This part closes a robot's pedestal from below, so that coolant on the table stays out (IP65). It carries no load.

The pedestal's sealing face is 6 mm above the table. It lies in a recess bounded by a 164 mm circle about the vertical axis and a box 128 mm wide that ends 130 mm behind that axis, with 10.5 mm corners and 6 mm fillets where the two meet. At the back the sealing face is only 6 mm wide. A gasket 0.8 mm thick when squeezed lies on that face. Eight M4 button-head screws, 8 mm long with heads 2.2 mm high, go up into threads 7 mm deep. Taking y to the back, they are at x = ±77, y = 0; ±38.5, −66.7; ±58.5, 66; and ±58.5, 112.

A motor hangs inside, and its lower end is level with the sealing face. The plate must not touch the motor or the table. 400 a year.

There is little height. The motor ends level with the sealing face, so the squeezed gasket's 0.8 mm is all the air above the plate. That rules out ribs or a dished shape on the inside, and the plate is flat.

I choose 2 mm DC01 sheet. Gasket, plate and screw heads add up to 0.8 + 2 + 2.2 = 5 mm, which keeps the heads 1 mm off the table. The 8 mm screws still have 5.2 mm of thread.

The outline follows the recess with 0.5 mm of play all round. The eight holes are 4.5 mm, so the plate finds its place without forcing.

A dry gasket would not assure IP65 at the back, where the screws are 117 mm apart. To squeeze the gasket there, 5.5 mm wide, from 1 to 0.8 mm takes at least 1 MPa, or 5.5 N/mm. Under that a 30 mm strip of the plate's edge, even if held rigidly at both screws, would bow 5.5 × 117⁴ / (384 × 210,000 × 20) = 0.64 mm, three times the squeeze, so the middle is hardly pressed. The face is too narrow for another screw, so I have the gasket laid in a film of non-hardening, coolant-proof sealing compound on both faces, all round. The screws draw the plate 0.2 mm into the gasket, so its middle still touches, and the compound seals where there is little pressure. As it stays soft, the plate comes off again for work on the motor.

Laser cutting needs no tool and makes outline and holes in one go. The plate is then tumbled to take off the burrs, which would cut the gasket, and zinc plated, since its underside stays damp.

The part in CadQuery (millimetres):

```python
"""Bottom plate. The origin is on the pedestal's vertical axis, y points to the back; the gasket lies on z = 0, and z points down to the table.
The gasket is laid in non-hardening sealing compound on both faces, since the plate hardly presses it between the rear screws."""

import math
import cadquery as cq

CLEAR = {3: 3.4, 4: 4.5, 5: 5.5, 6: 6.6, 8: 9, 12: 13.5}


def polar(d, angles):
    return [(d / 2 * math.cos(math.radians(a)), d / 2 * math.sin(math.radians(a))) for a in angles]


def mirrored(points):
    return [(way * u, v) for u, v in points for way in ((1, -1) if u else (1,))]


BOX_BACK = 131
BOTTOM_PLATE = 2
BOTTOM_SCREWS = mirrored([*polar(154, (-60, 0)), (58.5, 66), (58.5, 112)])


def keyhole(d, half, back, r, thickness):
    """The plan of the column and the box behind it, extruded."""
    neck = math.sqrt((d / 2) ** 2 - half**2)
    return (
        cq.Workplane("XY")
        .moveTo(half, neck)
        .lineTo(half, back)
        .lineTo(-half, back)
        .lineTo(-half, neck)
        .threePointArc((0, -d / 2), (half, neck))
        .close()
        .extrude(thickness)
        .edges("|Z").edges("<Y").fillet(6)
        .edges("|Z").edges(">Y").fillet(r)
    )


plate = (
    keyhole(163, 63.5, BOX_BACK - 1.5, 10.5, BOTTOM_PLATE)
    .faces(">Z")
    .workplane(origin=(0, 0, 0))
    .pushPoints(BOTTOM_SCREWS)
    .hole(CLEAR[4])
)

result = plate
```
